- The moving half of the hinge that lets a drone's rotor arm fold down 90 degrees.
- Datum: the arm tube's axis, x outward from the hinge pin, which lies 24 mm below that axis.
- Fork: slot 46.8 mm wide, 8 mm pin, stop face 8 mm inboard of the pin. Open, the arm rises 4 degrees from square to that face.
- Plain bushes for the pin: 10 mm outside, with 1 mm flanges.
- A sprung 5 mm lock pin in one cheek, 36 mm from the hinge pin, enters by up to 5 mm. It must hold the arm open and folded, and slide in between.
- A friction screw in the other cheek, opposite the lock pin, presses a 4 mm nylon tip on this part's side and brakes the arm as it folds.
- Arm tube: 40 mm outside, starts at x = 8, permanently joined.
- Wires: two of 5.2 mm, one of 2.5 mm, through the middle, with slack.
- Load: 160 N upward at x = 480. Outdoors, wet.
- 240 a year.

Lift gives 160 N x 480 mm = 77 N m, and it shuts the hinge. I let flat faces above the pin take it, so the lock pin carries no flight load. The two stop faces lie 8 mm from the pin, square to each other and turned 4 degrees. One closes when the arm is open, the other when it is folded.

Both locking positions are 5.2 mm holes in one side, 36 mm from the pin. The side between them stays flat, so the lock pin can slide on it. Under the tube I hollow the block and leave 3 mm fins, one of which carries the open position's hole. The other side has no lock holes, so the friction screw can slide on it, and its fin backs the screw when the arm is open.

The body is 44.6 mm wide, which leaves 0.1 mm a side beside the bush flanges. The tube is bonded in a socket 36 mm deep with 0.3 mm of play for the adhesive, and one rivet through the top secures it without crossing the wires. The passage is 35 mm wide, with a 2.5 mm chamfer where the wires bend. It is milled from a 6061-T6 block.

The model, in build123d:

```python
"""Arm tongue."""

from math import atan, cos, degrees, radians, sin
from typing import NamedTuple
from build123d import *

RISE = 4
ARM_D = 40
RIVET_HOLE = 4.1
BOND = 0.3  # play of a tube bonded in metal: drawn tube strays by 0.15
LEAD_IN = 0.5


class Fold(NamedTuple):
    """Sizes of a fork and tongue hinge; the pin lies 'drop' beside the tube's axis, and the plunger 'lock' outboard of the pin."""
    tube: float
    sleeve: float
    length: float
    width: float
    top: float
    drop: float
    lock: float
    pin: float
    bush: float
    flange: float
    passage: float
    key: float
    rise: float


ARM_FOLD = Fold(tube=ARM_D, sleeve=44.6, length=36, width=44.6, top=23, drop=24, lock=36, pin=8, bush=10, flange=15, passage=35, key=RIVET_HOLE, rise=RISE)
KNUCKLE = 8
LOCK_DEPTH = 5
FIN = 3
FIN_BLEND = 4.5
TRACK_EDGE = 4
WIRE_CHAMFERS = (1, 2.5)
LOCK_HOLE = 5.2
UP = (Align.CENTER, Align.CENTER, Align.MIN)
X, Y, Z = Vector(1, 0, 0), Vector(0, 1, 0), Vector(0, 0, 1)


def facing(at, way):
    return Location(Plane(at, z_dir=way))


def polar(r, angle, z=0):
    return Vector(r * cos(radians(angle)), r * sin(radians(angle)), z)


def peg(at, way, d, length, mode=Mode.ADD):
    with Locations(facing(at, way)):
        Cylinder(d / 2, length, align=UP, mode=mode)


def bore(at, way, d, length):
    peg(at, way, d, length, Mode.SUBTRACT)


def lead_in(at, way, d):
    with Locations(facing(at, way)):
        Cone(d / 2 + LEAD_IN, d / 2, LEAD_IN, align=UP, mode=Mode.SUBTRACT)


def seat_bore(at, way, d, length, through=False):
    """A bore that takes a tube, pin or bush, with a lead-in at each mouth."""
    bore(at, way, d, length)
    lead_in(at, way, d)
    if through:
        lead_in(Vector(at) + Vector(way) * length, -Vector(way), d)


def outline(plane, corners, inset=0, radius=0):
    with BuildSketch(plane) as sketch:
        with BuildLine():
            Polyline(*corners, close=True)
        make_face()
        if inset:
            offset(amount=-inset, kind=Kind.INTERSECTION)
        if radius:
            fillet(sketch.vertices(), radius)
    return sketch.sketch


def tongue_key(f):
    return KNUCKLE + f.length / 2


TONGUE_SEAT = KNUCKLE


def lock_holes(f):
    """Where the plunger enters the tongue, open and folded; in between it rides on the tongue's side."""
    return [Vector(f.lock, 0, -f.drop), Vector(0, 0, f.lock - f.drop)]


def tongue_side(f, front, top):
    """The two stop faces lie one knuckle radius from the pin, square to each other."""
    with BuildSketch() as side:
        with Locations(Pos(0, -f.drop) * Rot(0, 0, -f.rise) * Pos(-KNUCKLE, -KNUCKLE)):
            Rectangle(4 * f.sleeve, 4 * f.sleeve, align=Align.MIN)
        fillet(side.vertices().sort_by_distance((0, -f.drop))[0], KNUCKLE)
        with Locations((front, top)):
            Rectangle(3 * f.sleeve, 3 * f.sleeve, align=Align.MAX, mode=Mode.INTERSECT)
    return side.sketch


def tongue_section(f, low):
    """Flat sides up to the plunger's track; above that the section follows the tube."""
    r, track = f.width / 2, f.lock - f.drop + TRACK_EDGE
    with BuildSketch() as section:
        if track < r - 1:
            touch = polar(r, 2 * degrees(atan(track / r)))
            with BuildLine():
                Polyline((-touch.X, touch.Y), (-r, track), (-r, low), (r, low), (r, track), touch)
                RadiusArc((-touch.X, touch.Y), touch, r)
            make_face()
        else:
            add(outline(Plane.XY, [(-r, r), (-r, low), (r, low), (r, r)]))
    return section.sketch


def tongue_groove(f):
    """Hollows the tongue under the tube, and leaves a fin on each side, for the plunger and the friction screw."""
    with BuildSketch() as groove:
        Rectangle(f.width - 2 * FIN, f.drop + 3 * KNUCKLE, align=(Align.CENTER, Align.MAX))
        Circle(f.width / 2, mode=Mode.SUBTRACT)
        fillet([v for v in groove.vertices() if abs(v.X) > 1], FIN_BLEND)
    return groove.sketch


def tube_seat(f, seat, way, play):
    seat_bore(X * (seat + way * f.length), X * -way, f.tube + play, f.length)
    bore(X * seat, X * -way, f.passage, 2 * KNUCKLE + 1)


def wire_chamfer(f, x, way, size):
    with Locations(facing(X * x, X * way)):
        Cone(f.passage / 2, f.passage / 2 + size + 1, size + 1, align=UP, mode=Mode.SUBTRACT)


def tongue(f, sides):
    end = TONGUE_SEAT + f.length
    with BuildPart() as part:
        extrude(Plane.XZ * tongue_side(f, end, f.top), f.width / 2, both=True)
        extrude(Plane.YZ * tongue_section(f, -f.sleeve), end + 1, both=True, mode=Mode.INTERSECT)
        extrude(Plane.YZ.offset(TONGUE_SEAT) * tongue_groove(f), f.length, dir=X, mode=Mode.SUBTRACT)
        tube_seat(f, TONGUE_SEAT, 1, BOND)
        seat_bore((0, -f.width / 2, -f.drop), Y, f.bush, f.width, through=True)
        for side in sides:
            for at in lock_holes(f):
                seat_bore(at + Y * side * f.width / 2, Y * -side, LOCK_HOLE, LOCK_DEPTH)
    return part.part


TONGUE_MOUTH = WIRE_CHAMFERS[1] + 0.5 - KNUCKLE

with BuildPart() as part:
    add(tongue(ARM_FOLD, [1]))
    wire_chamfer(ARM_FOLD, TONGUE_MOUTH, -1, WIRE_CHAMFERS[1])
    bore(X * tongue_key(ARM_FOLD), Z, RIVET_HOLE, ARM_D)

result = part.part
```
